Design the lid for the cable room in a robot's cast turntable. Fitters open it to reach the leads; otherwise it keeps out dust and splashes and takes the odd knock.

Datum is the lower rear screw, x forward, z up. The six M4 threads lie at (0, 0), (95, 0), (188, 0), (188, 78), (95, 78) and (0, 62). The opening runs from 6 to 182 in x and from 6 to 72 in z, but only up to 56 at the rear. The flat face round it runs from −14 to 200 and from −13 to 91. Behind x 39 its top steps down to 75.

The lid must be earthed through its screws. A 76 × 40 mm label is glued to it. We build 200 a year.

The face is flat, so the lid can be a plain laser-cut sheet without bends. I take 2 mm DC01 steel, painted, with bare metal under the screw heads to carry the earth.

The outline follows the stepped face: 202 mm long and 92 high, dropping to 76 at the rear along a slope. It laps the opening by 13 mm all round, which gives sealant a continuous seat. The screws run through the middle of that lap, 7 mm from the edge. Their 4.5 mm holes leave 4.75 mm of sheet outside them and allow for the casting's threads being slightly out of place. Corners are rounded to 4 mm. The middle stays free of holes, so the label has a flat field.

The part in FreeCAD (millimetres):

```python
"""Cable cover. It lies on z = 0, outer face up; x points forward, and y is the brief's z. The brief's datum, the lower rear screw, is at (-75, 171)."""

import FreeCAD as App
import Part
from FreeCAD import Vector

CLEAR = {3: 3.4, 4: 4.5, 5: 5.5, 6: 6.6, 8: 9, 10: 11, 12: 13.5}
COVER = [(-82, 164), (120, 164), (120, 256), (-16, 256), (-34, 240), (-82, 240)]
COVER_T = 2
COVER_TAPS = [(-75, 171), (20, 171), (113, 171), (113, 249), (20, 249), (-75, 233)]

corners = [Vector(x, y, 0) for x, y in COVER]
cover = Part.Face(Part.makePolygon(corners + corners[:1])).extrude(Vector(0, 0, COVER_T))
upright = [e for e in cover.Edges if abs(e.CenterOfMass.z - COVER_T / 2) < 1e-6]
cover = cover.makeFillet(4, upright)

holes = [Part.makeCylinder(CLEAR[4] / 2, COVER_T + 2, Vector(x, y, -1)) for x, y in COVER_TAPS]
cover = cover.cut(holes)

result = cover
Part.show(result)
```
